One swinging arm of a folding drone, with a geared rotor at its end. Datum in mm: rotor axis and arm's top face; x to the hinge, y toward the body when folded.
- Hinge: 6.8 post at (74.5, 5.5), room from z -2 to -9, swing 120°. The body stops the neck by its side: y -6 when open, y 3 when folded.
- Spring nose, radius 1.25, standing 4.5 from the hinge axis: at -30.5° to x when open, 89.5° folded. It holds both positions.
- Motor 8.1 x 16.7 along x, front at x 9.8, axis z -6.1, air-cooled. Two 0.7 leads leave upward beside the hinge.
- Two 3 mm bushes, 2 long, flanges seated at z -1.3 and -8.
- Wheel of radius 8 below z -7.3; hub stem 4.8 across at z 0.2, tapering down to z -0.7. Blades pass at z 2.2.
- Cover from below: 1.4 x 4 screws at (10.1, ±7.4), (44, 0), seats at z -9.8, heads at -10.9.
- At the rotor: 0.5 N lift, 10 N landing, 5 N sideways.
- 600,000 a year.

Motor, gears and wires all go in from below, so the arm is an upturned trough: ABS, injection moulded open side down, with 0.9 mm walls. A 12 x 12 mm beam fits round the 8.1 mm can, which lies in two cradles between end walls. Six hexagonal vents above it admit air.

Both bush seats are in this one piece, 2.96 mm for a press fit, so shaft and motor axis keep their places, and the cover need only press the can up into its cradles.

The neck is only 7 mm deep and takes the whole landing moment. A keel inside it runs from the rear screw boss into the knuckle. I estimate that it bears 15 N at the rotor, to be tested.

The knuckle is 9.9 mm across, with a 7 mm bore. Its two notches are 0.45 mm deep and lie 2° past the stops, so the spring pulls the arm home. A 1.3 mm slit pinches the two leads.

The model, in CadQuery:

```python
"""Arm A."""

import math
import cadquery as cq

WALL = 0.9
SKIN = 1.0
DRAFT, SLIM, LEAD_IN = 1.0, 0.6, 0.3                    # usual and least draft; chamfer of pins and bores
SMALL_L = 4
SMALL_PILOT = 1.1
BOSS_D = 3.6
SWEEP, FOLD = 30.5, 120                                 # an open arm against the drone's crosswise axis, and its travel
ARM_L, ARM_OFFSET = 74.5, 5.5                           # the hinge
ARM_W, ARM_H, ARM_SLOPE = 12, 12, 0.1                   # the beam, and the fall of its top
NECK_TOP, NECK_BOTTOM, NECK_IN = -2, -9, 3
STEP_X, STEP_SKEW, STEP_RUN = 54, 0.35, 1.8             # the slanted step down to the neck
RAMP_X, RAMP_RUN = 51, 4                                # and the one under it
ARM_PLAN = [(4, -ARM_W / 2), (67, -ARM_W / 2, 6), (ARM_L, -2.6), (76.5, 1.6), (70.5, 5.5), (68, NECK_IN), (58, NECK_IN, 5), (53, ARM_W / 2), (4, ARM_W / 2)]
POD_R, POD_SHOULDER = 9.55, -0.6
RING_R, RING_W, RING_TOP, DISH_Z = 8.0, 1.5, 1.3, 0.2   # the dished ring on the pod
VENT_D, VENT_X, VENT_PITCH, VENT_Y = 3.2, 12.9, 5, 2.2  # hexagonal vents, across their corners
EAR_X, EAR_Y, EAR_D, EAR_TOP = 10.1, 7.4, 4.0, -8       # screw bosses beside the pod
RIB_D, RIB_TOP = 2.8, -3.5
POD_RIB = (6.2, 7.6, 7.5)                               # upright rib where the beam meets the pod: x from and to, and its outer face
WELL_D, WELL_DEPTH = 5.5, 1.5                           # the hub's stem sinks into the pod
CRADLES, CRADLE_T, END_SLOT, MOTOR_FLOAT = (15.4, 25.2), 0.95, 4, 0.3
STRIP_SCREW_X, HEAD_Z, COVER_SEAT = 44, -10.9, -9.8     # the cover's screws: under their heads, and where the cover meets the bosses
ROOT_X, ROOT_ROOF, STRUT_Z = 66, 1.4, -6.2              # the neck's thicker roof, and the strut that takes the stop's force to the knuckle
STRUT = [(64.9, -5.6), (66.3, -5.6), (71.2, 0), (69.8, 0)]
KEEL = [(STRIP_SCREW_X, -0.45), (50, -0.45), (57, -1), (70.5, -1.3, 8), (74.5, 1.2), (71, 5.8), (67.5, 2.6), (67.5, 0.8, 0.8), (57, 0.6), (50, 0.45),
        (STRIP_SCREW_X, 0.45)]
KEEL_CORE = (69.4, 1.7)                                 # a pin cores the lump where keel and knuckle meet
LEAD_GATE = [(71.3, -2.85), (76.8, -0.35), (76.8, 1.8), (74.5, 1.2)]            # the neck's open end, where the motor leads are laid in
LEAD_NOTCH = [(74, -0.5), (76.8, -0.1), (76.8, 1.3), (74, 0.7)]                 # they rise through its roof, close to the knuckle and above the leaf
LEAD_GRIP = 1.3
LEAD_GRIP_X = 60
LEAD_Y = -3.1
KNUCKLE_D = 9.9
HINGE_D = 6.8
HINGE_PLAY = 0.2
NOTCH_DEPTH, NOTCH_FLANK, NOTCH_LEAD = 0.45, 40, 2      # each notch lies a little past its stop, so that the leaf draws the arm home
LEAF_T = 0.25
LEAF_R = 1
SIDE_PLAY = 0.12
MOTOR_D = 8.1
MOTOR_L = 16.7
MOTOR_X, MOTOR_Z = 9.8, -6.1                            # its front face and its axis, in the arm
CROWN_TOP = -8.5
SHAFT_D = 1.5
BUSH_L = 2
FLANGE_H = 0.5
BUSH_SEAT, BUSH_BOSS_D = 2.96, 5
BUSH_BOSS_Z, UPPER_BUSH_Z = CROWN_TOP + FLANGE_H, DISH_Z - WELL_DEPTH


def tan(degrees):
    return math.tan(math.radians(degrees))


LEAF_NOSE = LEAF_R + LEAF_T
COVER_SCREWS = [(EAR_X, -EAR_Y), (EAR_X, EAR_Y), (STRIP_SCREW_X, 0)]
TOP, FRONT, SIDE = cq.Plane.named("XY"), cq.Plane.named("XZ"), cq.Plane.named("YZ")     # sketch planes: their normals are +z, -y and +x


def together(*bodies):
    """Several bodies on one workplane, to be joined or cut in one go."""
    group = cq.Workplane("XY")
    for body in bodies:
        group.add(body)
    return group


def contour(corners, inset=0.0):
    """A closed outline through corners (x, y) or (x, y, radius), moved inward by inset."""
    if sum(a[0] * b[1] - b[0] * a[1] for a, b in zip(corners, corners[1:] + corners[:1])) < 0:
        corners = corners[::-1]
    spots, runs = [cq.Vector(c[0], c[1]) for c in corners], []
    for i, corner in enumerate(corners):
        u, v = (spots[i] - spots[i - 1]).normalized(), (spots[(i + 1) % len(spots)] - spots[i]).normalized()
        half = math.tan(math.atan2(u.cross(v).z, u.dot(v)) / 2)
        tip = spots[i] + (cq.Vector(-u.y, u.x) - u * half) * inset
        reach = max(corner[2] - math.copysign(1, half) * inset, 0.1) * abs(half) if len(corner) > 2 else 0
        runs.append((tip - u * reach, u, tip + v * reach, reach))
    edges = []
    for (start, way, end, reach), following in zip(runs, runs[1:] + runs[:1]):
        if reach:
            edges.append(cq.Edge.makeTangentArc(start, way, end))
        edges.append(cq.Edge.makeLine(end, following[0]))
    return cq.Wire.assembleEdges(edges)


def prism(corners, z0, z1, draft=0.0, inset=0.0, at=TOP):
    """The outline extruded from z0 to z1, narrowing on the way by the draft."""
    ends = [(z0, inset), (z1, inset + abs(z1 - z0) * tan(draft))]
    wires = [contour(corners, shrink).moved(cq.Location(at) * cq.Location(cq.Vector(0, 0, z))) for z, shrink in ends]
    return cq.Workplane(obj=cq.Solid.makeLoft(wires, True))


def peg(x, y, z0, z1, d, draft=SLIM, at=TOP):
    """A round post or hole of diameter d at z0, narrowing toward z1."""
    base, length = cq.Plane(at.toWorldCoords((x, y, z0)), at.xDir, at.zDir * math.copysign(1, z1 - z0)), abs(z1 - z0)
    post = cq.Solid.makeCone(d / 2, d / 2 - length * tan(draft), length) if draft else cq.Solid.makeCylinder(d / 2, length)
    return cq.Workplane(obj=post.moved(cq.Location(base)))


def seat_hole(x, y, z0, z1, d, draft=0.0):
    """A hole whose mouth at z0 has a lead-in chamfer."""
    return peg(x, y, z0, z1, d, draft).union(peg(x, y, z0, z0 + math.copysign(LEAD_IN + 0.1, z1 - z0), d + 2 * LEAD_IN * tan(30), 30))


def oblong(x0, x1, y0, y1, r=0.0):
    return [(x, y, r) if r else (x, y) for x, y in ((x0, y0), (x1, y0), (x1, y1), (x0, y1))]


def centred(w, h, r=0.0, x=0.0, y=0.0):
    return oblong(x - w / 2, x + w / 2, y - h / 2, y + h / 2, r)


def arm_form(inset):
    """Pod, beam and neck of an arm, or the room so far inside them."""
    bottom, skew = -ARM_H - 2 * inset, cq.Plane((STEP_X, 0, 0), (1, STEP_SKEW, 0), (STEP_SKEW, -1, 0))
    beam = prism(ARM_PLAN, bottom, 2, DRAFT, inset * (1 - 2 * tan(DRAFT)))
    crown = prism([(-9, -9 * ARM_SLOPE - inset), (9, 9 * ARM_SLOPE - inset), (9, 5), (-9, 5)], 0, 90, at=SIDE)
    step = prism([(-STEP_RUN - 0.6 * inset, -NECK_TOP - inset), (STEP_RUN - 0.6 * inset, NECK_TOP - inset), (40, NECK_TOP - inset), (40, 5),
                  (-STEP_RUN - 0.6 * inset, 5)], -30, 30, at=skew)
    pod = peg(0, 0, bottom, POD_SHOULDER - inset, 2 * (POD_R - inset * (1 - 2 * tan(DRAFT))), DRAFT)
    dish = peg(0, 0, -ARM_H / 2, DISH_Z - inset, 2 * (RING_R - inset - 0.1), DRAFT)
    return beam.cut(together(crown, step)).union(together(pod, dish))


def below_arm(lift=0.0):
    """All that lies under the rim of the arm's walls."""
    skew = cq.Plane((RAMP_X, 0, 0), (1, STEP_SKEW, 0), (STEP_SKEW, -1, 0))
    return prism([(-120, -ARM_H + lift), (0, -ARM_H + lift), (RAMP_RUN, NECK_BOTTOM + lift), (80, NECK_BOTTOM + lift), (80, -60),
                  (-120, -60)], -80, 80, at=skew)


def lead_gate():
    return prism(LEAD_GATE, NECK_TOP - ROOT_ROOF, NECK_BOTTOM - 1, -SLIM)


def lead_notch():
    return prism(LEAD_NOTCH, NECK_TOP - ROOT_ROOF - 0.5, NECK_TOP, DRAFT).cut(peg(ARM_L, ARM_OFFSET, NECK_BOTTOM, NECK_TOP + 1, KNUCKLE_D + 0.1))


def ear_notches():
    """Under the arm's two screw bosses: room for the cover's ears."""
    return [prism(centred(EAR_D + 2 * SIDE_PLAY, 7, 0, EAR_X, side * EAR_Y), COVER_SEAT, -ARM_H - 1, -DRAFT) for side in (-1, 1)]


def knuckle_bore():
    return seat_hole(ARM_L, ARM_OFFSET, NECK_BOTTOM, NECK_TOP + 1, HINGE_D + HINGE_PLAY, SLIM)


def upper_seat():
    """The well round the hub's stem, and the bush's seat in its floor."""
    return peg(0, 0, DISH_Z, UPPER_BUSH_Z, WELL_D, 3).union(seat_hole(0, 0, UPPER_BUSH_Z, UPPER_BUSH_Z - BUSH_L, BUSH_SEAT))


def motor_room(x0, x1, d, way):
    """A round seat on the motor's axis that opens upward (1) or downward (-1)."""
    r = d / 2
    return peg(0, MOTOR_Z, x0, x1, d, 0, SIDE).union(prism([(-r, MOTOR_Z), (r, MOTOR_Z), (r + 0.15, MOTOR_Z + 8 * way), (-r - 0.15, MOTOR_Z + 8 * way)],
                                                           x0, x1, at=SIDE))


def make_arm_a():
    inner, can_end = ARM_W / 2 - WALL / 2, MOTOR_X + MOTOR_L
    # Dished ring on the pod
    ring = (
        cq.Workplane("XZ")
        .polyline([(RING_R - RING_W - 0.5, POD_SHOULDER), (RING_R + 0.1, POD_SHOULDER), (RING_R - 0.1, RING_TOP), (RING_R - RING_W, RING_TOP)])
        .close()
        .revolve(360, (0, 0, 0), (0, 1, 0))
        .edges(">Z")
        .fillet(0.6)
    )
    arm = arm_form(0).union(ring).cut(peg(0, 0, DISH_Z, 2, 2 * (RING_R - RING_W - 0.35), -10))
    # Screw bosses beside the pod
    reach, angle = 0.28 * math.hypot(EAR_X, EAR_Y), math.degrees(math.atan2(EAR_Y, EAR_X))
    for side in (-1, 1):
        for d, top in ((EAR_D, EAR_TOP), (RIB_D, RIB_TOP)):
            arm = arm.union(
                cq.Workplane("XY", origin=(0.86 * EAR_X, side * 0.86 * EAR_Y, -ARM_H))
                .slot2D(reach + d, d, side * angle)
                .extrude(top + ARM_H, taper=DRAFT)
            )
    arm = arm.union(prism(oblong(*POD_RIB[:2], -POD_RIB[2], POD_RIB[2]), -ARM_H, POD_SHOULDER - 0.3, SLIM))
    # Knuckle, with keel, strut and a notch for the open and for the folded position
    arm = arm.union(peg(ARM_L, ARM_OFFSET, NECK_BOTTOM, NECK_TOP, KNUCKLE_D))
    root = prism([(ROOT_X - 4, NECK_TOP - 0.3), (ROOT_X, NECK_TOP - ROOT_ROOF), (80, NECK_TOP - ROOT_ROOF), (80, NECK_TOP - 0.3)], -12, 12, at=FRONT)
    grip = prism(centred(SKIN, 5, 0, LEAD_GRIP_X, LEAD_Y), NECK_TOP, STRUT_Z - 1.2, SLIM).cut(
        prism(centred(3, LEAD_GRIP, 0, LEAD_GRIP_X, LEAD_Y), STRUT_Z + 1, NECK_BOTTOM, -SLIM))
    room = arm_form(WALL).union(lead_gate()).cut(together(
        peg(ARM_L, ARM_OFFSET, NECK_TOP, -ARM_H - 3, KNUCKLE_D - 0.2), root, prism(STRUT, NECK_TOP, STRUT_Z, DRAFT),
        prism(KEEL, NECK_BOTTOM, 0, -SLIM), grip))
    arm = arm.cut(room)
    apex = KNUCKLE_D / 2 - NOTCH_DEPTH - LEAF_NOSE * (1 / math.cos(math.radians(NOTCH_FLANK)) - 1)
    notch = prism([(apex, 0, LEAF_NOSE), (apex + 2 * tan(NOTCH_FLANK), -2), (apex + 2 * tan(NOTCH_FLANK), 2)], NECK_BOTTOM, NECK_TOP, -SLIM)
    notches = [notch.rotate((0, 0, 0), (0, 0, 1), turn - SWEEP).translate((ARM_L, ARM_OFFSET, 0)) for turn in (-NOTCH_LEAD, FOLD + NOTCH_LEAD)]
    arm = arm.cut(together(knuckle_bore(), below_arm(), lead_notch(), peg(*KEEL_CORE, NECK_TOP, NECK_BOTTOM + 2, 1.5), *ear_notches(), *notches))
    # Bush boss, motor cradles and end walls, and the cover's screw boss
    ribs = [(MOTOR_X - 0.05 - CRADLE_T, END_SLOT, -2.6), *((x - CRADLE_T / 2, MOTOR_D - 0.04, 0) for x in CRADLES),
            (can_end + MOTOR_FLOAT, END_SLOT, -2.6)]
    core = arm_form(WALL / 2)
    for x, d, below in ribs:
        rib = prism(oblong(x, x + CRADLE_T, -inner, inner), MOTOR_Z + below - 0.5, 1, -SLIM)
        arm = arm.union(rib.cut(motor_room(x - 1, x + 2, d, -1)).intersect(core))
    arm = arm.union(together(
        peg(0, 0, BUSH_BOSS_Z, -0.5, BUSH_BOSS_D, -SLIM), peg(0, 0, UPPER_BUSH_Z - WALL, -0.5, WELL_D + 2 * WALL, -DRAFT),
        peg(STRIP_SCREW_X, 0, COVER_SEAT, -0.6, BOSS_D - 0.4, -SLIM)))
    arm = arm.cut(together(
        upper_seat(), seat_hole(0, 0, BUSH_BOSS_Z, BUSH_BOSS_Z + BUSH_L, BUSH_SEAT), peg(0, 0, BUSH_BOSS_Z, 0, SHAFT_D + 0.6),
        *(peg(x, y, -ARM_H, HEAD_Z + SMALL_L + 0.8, SMALL_PILOT, 0) for x, y in COVER_SCREWS)))
    # Vents over the motor
    vents = (
        cq.Workplane("XY", origin=(VENT_X + VENT_PITCH, 0, 1))
        .rarray(VENT_PITCH, 2 * VENT_Y, 3, 2)
        .polygon(6, VENT_D)
        .extrude(-2.6)
    )
    return arm.cut(vents)


result = make_arm_a()
```
